Design the tilting holder for an action camera on a drone's stabiliser, 400 a year. From the point where the tilt axis (X) and roll axis (Y) cross, with the lens facing -Y, the camera body (62 wide, 21 deep, 44 high) is centred at X = -31.5 mm for balance, and its rear socket is at (-17, -14) in X and Z. It rests on a 26 x 26 x 5 mm foam pad, to be squeezed by 1.5 mm. A front clamp has two 7.5 mm bosses with M2.5 threads at X = -17, Z = 28.5 and -26.5, ending at Y = -4.5. The tilt motor drives an aluminium hexagon, 13 mm across flats, bonded in from X = 4 to 12 mm, with an M3 set screw from below. A 24 x 14 mm sensor board goes behind, on M2 screws 17 mm apart at X = -17. The holder turns from 90 degrees down to 30 up; within 10 mm of the roll axis, nothing may reach beyond 33 mm from the tilt axis. Landing load: 18 N.

Pad seat, shelves, drive socket and sensor mounts face four ways, so I print it in PA12 powder, which needs no tooling for 400 a year.

- **Back:** a 2.5 mm wall whose seat lies 3.5 mm behind the camera. The 5 mm pad is thus squeezed by 1.5 mm.
- **Shelves:** above and below, they overlap the camera by 6 mm with 0.3 mm of play.
- **Reach:** the back's corners are about 30 mm from the tilt axis and swing clear of the 33 mm limit.
- **Clamp posts:** they run forward to Y = -4.5 and meet the clamp's bosses. The screws come tight there, and the foam alone sets the grip.
- **Drive:** a cheek beside the camera carries a 19 mm boss. Its hexagonal pocket is 13.3 mm across flats, which leaves room for epoxy and a wall of 1.8 mm at the corners. A 3.8 mm hole from below admits the set screw.
- **Sensor:** two bosses, 2 mm high, take M2 inserts.
- **Socket window:** an 18 x 7 mm slot clears the camera's plug.

The part in CadQuery (millimetres):

```python
"""Cradle."""

import math

import cadquery as cq

CLEAR = {2: 2.2, 2.5: 2.7, 3: 3.2, 6: 6.4}  # ISO 273 fine clearance holes
INSERT_WALL = 0.5
EDGE = 0.3  # lead-in at the mouth of the hexagonal pocket
SHAFT_D = 4
TILT_FOOT_X = 23
MOUNT_L = 10
HUB_GAP, LINK_HUB_D, LINK_HUB_L = 1, 19, 8
LINK_HUB_AF, LINK_PLAY, LINK_FLOOR = 13, 0.3, 1.2  # an aluminium hexagon, reamed for the shaft and bonded into this holder
SENSOR_SCREW_AT = 8.5
SENSOR_BOSS_H = 2
HUB_Z = -MOUNT_L - HUB_GAP - LINK_HUB_L / 2
CAMERA, CAMERA_X = (62, 21, 44), -31.5  # so far aside that it balances the tilt motor about the roll axis
LENS_AT = (CAMERA_X + 14.5, 4)
CRADLE_WALL, CRADLE_LEFT, CRADLE_SHELF, CRADLE_CHEEK, CAMERA_PLAY = 2.5, CAMERA_X - 1, 6, 19.5, 0.3
CAMERA_PAD = (26, 26, 5)
PAD_SQUEEZE = 1.5
CLAMP_SCREW_Z = (28.5, -26.5)
CLAMP_T = 4
CLAMP_BOSS_D = 7.5
CLAMP_BOSS_L = 10


def insert_hole(d):
    return d / 2 + INSERT_WALL


def shaft_socket():
    """The pocket for a link's hub and the way for its set screw."""
    hub_x = TILT_FOOT_X + HUB_Z
    mouth = cq.Workplane("YZ", origin=(hub_x + LINK_HUB_L / 2, 0, 0))
    floor = cq.Workplane("YZ", origin=(hub_x - LINK_HUB_L / 2, 0, 0))
    af = LINK_HUB_AF + LINK_PLAY
    over_corners = 1 / math.cos(math.radians(30))
    pocket = mouth.polygon(6, af * over_corners).extrude(-LINK_HUB_L)
    lead_in = (
        mouth.polygon(6, (af + 2 * EDGE) * over_corners)
        .workplane(offset=-2 * EDGE)
        .polygon(6, (af - 2 * EDGE) * over_corners)
        .loft(ruled=True)
    )
    shaft_end = floor.circle(SHAFT_D / 2 + 1).extrude(-LINK_FLOOR)
    screw_way = cq.Workplane("XY", origin=(hub_x, 0, 0)).circle(CLEAR[3] / 2 + LINK_PLAY).extrude(-LINK_HUB_D)
    return pocket.union(lead_in).union(shaft_end).union(screw_way)


CAMERA_BACK, CAMERA_TOP, CAMERA_SIDE = CAMERA[1] / 2, CAMERA[2] / 2, CAMERA_X + CAMERA[0] / 2
PAD_SEAT = CAMERA_BACK + CAMERA_PAD[2] - PAD_SQUEEZE
CRADLE_BACK = PAD_SEAT + CRADLE_WALL
CLAMP_SEAT = CRADLE_BACK - 5
CLAMP_SCREWS = [(LENS_AT[0], z) for z in CLAMP_SCREW_Z]
SENSOR_SCREWS = [(LENS_AT[0] + s * SENSOR_SCREW_AT, 0) for s in (1, -1)]

socket, room_h = shaft_socket(), 2 * (CAMERA_TOP + CAMERA_PLAY)
hub_end = TILT_FOOT_X + HUB_Z + LINK_HUB_L / 2
back = cq.Workplane("XZ", origin=(0, CRADLE_BACK, 0))
side = cq.Workplane("YZ", origin=(CAMERA_SIDE, 0, 0))

# back and the two shelves, with the clamp's bosses
shelf_depth = CRADLE_BACK - CAMERA_BACK + CRADLE_SHELF
cradle_right = CAMERA_SIDE + CRADLE_WALL
cradle = (
    back.pushPoints([((CRADLE_LEFT + cradle_right) / 2, 0)])
    .rect(cradle_right - CRADLE_LEFT, room_h + 2 * CRADLE_WALL)
    .extrude(shelf_depth)
    .edges("|Y")
    .fillet(2)
)
for x, z in CLAMP_SCREWS:
    cradle = cradle.union(
        back.pushPoints([(x, 0.8 * z)])
        .slot2D(0.4 * abs(z) + CLAMP_BOSS_D, CLAMP_BOSS_D, 90)
        .extrude(shelf_depth)
    )

# the bosses meet the clamp's, so that the screws come tight and the pad sets the grip
cradle = cradle.union(
    back.pushPoints(CLAMP_SCREWS)
    .circle(CLAMP_BOSS_D / 2 - 0.5)
    .extrude(CRADLE_BACK + CAMERA_BACK + CLAMP_T - CLAMP_BOSS_L)
)

# cheek
cradle = cradle.union(
    side.polyline(
        [
            (CRADLE_BACK, -CAMERA_TOP),
            (CRADLE_BACK, CAMERA_TOP),
            (CAMERA_BACK - CRADLE_SHELF, CAMERA_TOP),
            (CRADLE_BACK - CRADLE_CHEEK, LINK_HUB_D / 3),
            (CRADLE_BACK - CRADLE_CHEEK, -LINK_HUB_D / 3),
            (CAMERA_BACK - CRADLE_SHELF, -CAMERA_TOP),
        ]
    )
    .close()
    .extrude(CRADLE_WALL)
)
cradle = cradle.union(side.circle(LINK_HUB_D / 2).extrude(hub_end - CAMERA_SIDE))

cradle = cradle.cut(
    cq.Workplane("XY")
    .box(CAMERA[0], 2 * PAD_SEAT, room_h)
    .translate((CAMERA_SIDE - CAMERA[0] / 2, 0, 0))
)
cradle = (
    cradle.copyWorkplane(cq.Workplane("ZX", origin=(0, CRADLE_BACK, 0)))
    .pushPoints([(z, x) for x, z in CLAMP_SCREWS])
    .cboreHole(CLEAR[2.5], 5, CRADLE_BACK - CLAMP_SEAT)
)

cradle = cradle.union(back.pushPoints(SENSOR_SCREWS).circle(3).extrude(-SENSOR_BOSS_H))
cradle = (
    cradle.copyWorkplane(cq.Workplane("ZX", origin=(0, CRADLE_BACK + SENSOR_BOSS_H, 0)))
    .pushPoints([(z, x) for x, z in SENSOR_SCREWS])
    .hole(2 * insert_hole(2), SENSOR_BOSS_H + CRADLE_WALL)
)

# window for the camera's rear socket
cradle = cradle.cut(back.pushPoints([(LENS_AT[0], -14)]).slot2D(18, 7).extrude(CRADLE_WALL))
cradle = cradle.cut(socket)

result = cradle
```
